**Job:** carries the front ends of two roof beams in a drawer trolley and passes their load to the corner posts, above the top drawer.

**Datum:** the trolley's centre line and mid-depth; heights from the floor.
- Posts: inner faces 288.6 mm either side of centre.
- Roof: 1 mm sheet, underside at 868 mm, with a 1 mm inside bend radius at the front. Its skirt hangs down to 853 mm, inner face 226 mm forward.
- Beams: centred 95 mm either side, ending 200 mm forward, from 868 down to 850.5 mm.
- Top drawer: upper edge at 846 mm; it must slide out freely.

**Load:** 400 N down from each beam.

**Conditions:** indoor workshop; welded in and powder coated with the body.

**Quantity:** 3,000 a year.

Only 22 mm of height lies between drawer and roof, so the rail has to borrow stiffness from the roof. It is an upright channel, 26 mm wide, whose open top the roof closes to a box.

Each beam acts 194 mm from a post, so the moment is 400 × 194 = 77 Nm. In 1.2 mm DC01, the rail with the roof's skirt and a 40 mm strip of roof has a section modulus of about 670 mm³, which gives 115 MPa against a yield of at least 140 MPa.

The underside is at 850 mm, 4 mm above the drawer. The back wall reaches the roof and gives the beam ends a flat face to be welded to. The front wall lies against the skirt and stops 1 mm lower, clear of the roof's bend. At 577 mm long, the rail leaves 0.1 mm at each post for fitting.

Laser cutting and two bends on a brake make it without a tool of its own.

The part in CadQuery (millimetres):

```python
"""Front rail. It forms a box with the top panel, and takes the roof beams' load to the posts."""

import cadquery as cq

BODY_Y = 226
ROOF_Z = 869
SHEET = 1
BASE_T = 1.2
RAIL_W = 26
RAIL_Z = 850
BEAM_SPAN = (RAIL_W - BODY_Y, BODY_Y - SHEET)
TRAY_W = 551
SLIDE_DEEP = 12.7
SLIDE_PLAY = 0.2  # on each side of a drawer's slide, which sits between drawer and post; for coat and tolerance
INNER_X = TRAY_W / 2 + SLIDE_DEEP + 2 * SLIDE_PLAY

front, back, low = -BODY_Y, BEAM_SPAN[0], RAIL_Z
bend = 2 * BASE_T  # outside radius; the inside radius is BASE_T
rail = (
    cq.Workplane("YZ")
    .moveTo(front, ROOF_Z - 2 * SHEET)
    .lineTo(front, low + bend)
    .tangentArcPoint((front + bend, low), relative=False)
    .lineTo(back - bend, low)
    .tangentArcPoint((back, low + bend), relative=False)
    .lineTo(back, ROOF_Z - SHEET)
    .lineTo(back - BASE_T, ROOF_Z - SHEET)
    .lineTo(back - BASE_T, low + bend)
    .tangentArcPoint((back - bend, low + BASE_T), relative=False)
    .lineTo(front + bend, low + BASE_T)
    .tangentArcPoint((front + BASE_T, low + bend), relative=False)
    .lineTo(front + BASE_T, ROOF_Z - 2 * SHEET)
    .close()
    .extrude(INNER_X - 0.1, both=True)
)

result = rail
```
